Pallets are pushed against the front face of a horizontal 60 x 60 mm steel tube with 2 mm walls. M12 cap screws pass through the same tube from that face, to tie it to a frame behind, and nothing may stand proud where the pallet lands. Design the piece that carries one screw through the tube. The head is 18 mm across and 12 mm high, the clamping force is 20 kN, and a spacer of 30 mm outside and 14 mm bore bears on the rear. The piece is welded in and coated with the tube; 160 are needed a year.

Two-millimetre walls would fold under 20 kN, so the clamping force has to go through solid metal from the screw head to the spacer. The piece is a sleeve as long as the tube is deep, 60 mm, and 30 mm across like the spacer it meets. It sits in holes through both walls and is welded at each face. Both welds are ground flush before coating: a bead in front would meet the pallet, and one behind would hold the spacer off the sleeve's end.

The front has a counterbore 20 mm across and 13 mm deep. The 12 mm head lies 1 mm under the face, with 1 mm all round it. Behind it the bore is 14 mm, which leaves π/4 × (30² − 14²) = 553 mm² of section, or 36 MPa at full clamp. Right under the head, between 14.8 and 18 mm across, the pressure is about 240 MPa, which S235 bears locally. It also welds to the tube without preheating.

It is turned from 30 mm bar, since the stepped bore rules out plain sawn tube. Square edges get a 0.4 mm chamfer.

The part in build123d (millimetres):

```python
"""Sunk sleeve."""

import math
from types import SimpleNamespace as Sizes
from build123d import *

LEAD_IN = 0.4  # chamfer on turned edges
TUBE = 60
SUNK_SLEEVE = Sizes(d=30, bore=14, head=20, deep=13)  # keeps a bolt's head 1 under the face that stops the pallet


def outline(*points):
    """A closed outline through (x, y) or (x, y, corner radius)."""
    with BuildSketch() as sketch:
        with BuildLine():
            Polyline(*[p[:2] for p in points], close=True)
        make_face()
        for p in points:
            if len(p) > 2:
                fillet(sketch.vertices().sort_by_distance((p[0], p[1], 0))[0], p[2])
    return sketch.sketch


def turned(*points, edge=0):
    """A half section of (radius, z) or (radius, z, corner radius), revolved about z; edge chamfers its square outside corners."""
    before, after = points[-1:] + points[:-1], points[1:] + points[:1]
    sense = math.copysign(1, sum(p[0] * q[1] - q[0] * p[1] for p, q in zip(points, after)))
    corners = []
    for a, p, b in zip(before, points, after):
        u, v = Vector(a[0] - p[0], a[1] - p[1]), Vector(b[0] - p[0], b[1] - p[1])
        square = len(p) == 2 and p[0] > 0 and abs(u.dot(v)) < 1e-6 and sense * v.cross(u).Z > 0 and min(u.length, v.length) > 2.4 * edge
        corners += [(p[0] + w.X * edge / w.length, p[1] + w.Y * edge / w.length) for w in (u, v)] if edge and square else [p]
    with BuildPart() as part:
        with BuildSketch(Plane.XZ):
            add(outline(*corners))
        revolve(axis=Axis.Z)
    return part.part


s = SUNK_SLEEVE

result = turned((s.bore / 2, -TUBE), (s.d / 2, -TUBE), (s.d / 2, 0), (s.head / 2, 0), (s.head / 2, -s.deep), (s.bore / 2, -s.deep), edge=LEAD_IN)
```
